A breaker's front wall needs a small clear pane, through which a red or green indicator shows the position of the contacts.

- The wall is 1.5 mm thick. It belongs to a case half that ends at a flat seam; the other half closes that seam after the pane is in.
- The opening will be cut to suit the pane. It starts at the seam and may run up to 6 mm along the wall.
- View: at least 3 mm high and 4 mm wide.
- The indicator sweeps past as close as 0.5 mm behind the wall, so nothing may stand out at the back.
- Nothing may stand proud of the front.
- A fingertip must not push the pane in or pull it out. No glue.
- Indoors, flame retardant.
- 200,000 a year.

The open seam gives the pane its way in: it slides along the wall, and the second case half shuts it in. It then needs only a hold against pushes from front and back.

A ridge 0.4 mm high runs along the top and bottom edges, with 45° flanks, and engages a matching groove in the wall. The pane is 3.4 mm high, 4.2 over the ridges, and 4.95 long. It is 1.4 mm thick: flush with the wall's inside, clear of the indicator, and 0.1 mm below the front face.

Flame-retardant polycarbonate is clear and tough. One section along the sliding direction, with 0.6° of draft, needs no slide in the injection mould, and the gate sits on an edge, out of the view.

CAD program (build123d, mm):

```python
"""Window."""

from build123d import *

WALL = 1.5
DRAFT = 0.6
WINDOW_W = 5
WINDOW_H = 3.4


def at(x):
    return Plane.YZ.offset(x)


def outline(*points, mode=Mode.ADD):
    face = Face(Wire.make_polygon([Vector(p) for p in points]))
    add(face if face.normal_at().Z > 0 else -face, mode=mode)


def pull(amount, mode=Mode.ADD):
    """Extrudes the last sketch with the mould's draft."""
    plane = BuildPart._get_context().pending_face_planes[0]
    way = plane.z_dir * (1 if amount > 0 else -1)
    add([solid.draft([f for f in solid.faces() if abs(f.normal_at().dot(way)) < 0.01],
                     Plane(plane.origin, z_dir=way), DRAFT)
         for solid in extrude(amount=amount, dir=plane.z_dir, mode=Mode.PRIVATE).solids()], mode=mode)


def window_section(gap):
    """Ridged on both edges, to slide into the case half's wall."""
    h = WINDOW_H / 2 + gap
    with BuildSketch() as section:
        edge = [(0.1 - 4 * gap, h), (0.4, h), (0.8, h + 0.4), (1.2, h), (WALL + 6 * gap, h)]
        outline(*edge, *[(y, -z) for y, z in reversed(edge)])
    return section.sketch


with BuildPart() as window:
    with BuildSketch(at(0)):
        add(window_section(0))
    pull(0.05 - WINDOW_W)

result = window.part
```
